This fixed hollow shaft feeds water at 200 bar into a washing disc that turns round it underwater at up to 2000 rpm. From its lower end: a face-seal seat screws in there (M10 x 1, 8 mm long, with an O-ring under its head); a 15 mm slipper seal runs at 1.5 to 3.7 mm; two bearings of 20 mm bore and their spacer fill 14 to 50 mm, with an M20 x 1 nut below them; a 25 mm seal runs at 59 to 62 mm; a 6 mm bracket with an 18 mm wide keyed hole sits at 74 mm under a thin M20 x 1.5 nut. A G3/8 hose with a 60 degree cone joins the top. The shaft carries 1.6 kN axially and 9 N m if the disc jams. Make 120 a year.

One part has to be pipe, axle and seal track, so it is turned from 316 in two chuckings, 105 mm long with an 8 mm bore. Bearing seat and seal tracks are ground, and the tracks hard chromed, because bare 316 would wear under the seals.

Diameters rise from the lower end: 15 mm neck, 20 mm bearing seat, 25 mm track. Nut and bearings therefore slide on from below, against the shoulder at 50 mm. Above the bracket's seat the shaft drops to 20 mm, with two flats 17.5 mm apart that stop it turning. The G3/8 stud follows, with the cone cut in its end.

The thinnest wall under pressure is round the seat's O-ring: 12.3 mm inside, 15 mm outside. At 20 MPa its hoop stress is 20 x (7.5² + 6.15²) / (7.5² - 6.15²) = 102 MPa, about half the yield of 316.

CAD program (FreeCAD, mm):

```python
"""Water shaft, upright. Its lower end lies at z = 16, so each height in the brief is z less 16."""

import math
import FreeCAD as App
import Part
from FreeCAD import Vector

G38 = 16.66
G12 = 20.96
CONE_MOUTH, CONE_SLOPE = {G38: 13.8, G12: 17.5}, math.tan(math.radians(30))  # ISO 8434-6, the 60 degree seats of hose unions
PRESS = 0.004  # on the radius: the bearing seat is an ISO 286 k5 journal, with a shoulder behind the rings
SWIVEL_BEARING, SWIVEL_BEARING_Z, SPACER_L = (20, 47, 14), 30, 8  # a matched pair of 7204 B, back to back: its load centres lie 50 apart
STACK_TOP = SWIVEL_BEARING_Z + 2 * SWIVEL_BEARING[2] + SPACER_L
NECK_R, TRACK_R, WATER_BORE, BRIDGE_SEAT, STUD_Z, STUD_END = 7.5, 12.5, 8, 90, 107, 121
FACE_SEAT_THREAD = 10
SEAT_CORD_R = 6.15
SEAT_CORD_DEPTH = 2
SEAT_TAP = 10
NECK_Z = 16
NUT_ROOM_Z = 22
WATER_SHAFT_RELIEFS = [(9.3, SWIVEL_BEARING_Z - 0.5, SWIVEL_BEARING_Z + 1.5), (7.3, STUD_Z, STUD_Z + 3)]
(SEAT_RELIEF_R, SEAT_RELIEF_LOW, SEAT_RELIEF_HIGH), (STUD_RELIEF_R, STUD_RELIEF_LOW, STUD_RELIEF_HIGH) = WATER_SHAFT_RELIEFS
WATER_SHAFT_OUT = [(NECK_R, NECK_Z, 0.5), (NECK_R, NUT_ROOM_Z + 1), (10, NUT_ROOM_Z + 1, 0.7),
                   (10, SEAT_RELIEF_LOW), (SEAT_RELIEF_R, SEAT_RELIEF_LOW), (SEAT_RELIEF_R, SEAT_RELIEF_HIGH), (10 + PRESS, SEAT_RELIEF_HIGH),
                   (10 + PRESS, STACK_TOP), (TRACK_R, STACK_TOP), (TRACK_R, BRIDGE_SEAT, 1),
                   (10, BRIDGE_SEAT), (10, STUD_Z, 1),
                   (STUD_RELIEF_R, STUD_RELIEF_LOW), (STUD_RELIEF_R, STUD_RELIEF_HIGH), (G38 / 2, STUD_RELIEF_HIGH), (G38 / 2, STUD_END, 1)]
WATER_SHAFT_IN = [(SEAT_CORD_R, NECK_Z, 0.2), (SEAT_CORD_R, NECK_Z + SEAT_CORD_DEPTH), (FACE_SEAT_THREAD / 2, NECK_Z + SEAT_CORD_DEPTH), (FACE_SEAT_THREAD / 2, NECK_Z + SEAT_TAP),
                  (4.5, NECK_Z + SEAT_TAP), (4.5, NECK_Z + SEAT_TAP + 3), (WATER_BORE / 2, NECK_Z + SEAT_TAP + 3.3),
                  (WATER_BORE / 2, STUD_END - (CONE_MOUTH[G38] - WATER_BORE) / 2 / CONE_SLOPE), (CONE_MOUTH[G38] / 2, STUD_END)]
SHAFT_FLATS = 17.5


def broken(points):
    """A closed outline with each chamfer turned into its two corners."""
    out = []
    for before, here, after in zip(points[-1:] + points, points, points[1:] + points[:1]):
        for other in (before, after) if len(here) > 2 else ():
            share = here[2] / math.dist(here[:2], other[:2])
            out.append((here[0] + (other[0] - here[0]) * share, here[1] + (other[1] - here[1]) * share))
        out += [here] * (len(here) == 2)
    return out


def half_section(outside, inside):
    """Half the section of a turned piece, in the XZ plane."""
    points = [Vector(r, 0, z) for r, z in broken(outside + inside[::-1])]
    return Part.Face(Part.makePolygon(points + points[:1]))


shaft = half_section(WATER_SHAFT_OUT, WATER_SHAFT_IN).revolve(Vector(0, 0, 0), Vector(0, 0, 1), 360)
for s in (-1, 1):  # flats that key it in its bridge
    corner = Vector(-2 * TRACK_R, s * (SHAFT_FLATS / 2 + 5) - 5, BRIDGE_SEAT)
    shaft = shaft.cut(Part.makeBox(4 * TRACK_R, 10, STUD_END, corner))

result = shaft
Part.show(result)
```
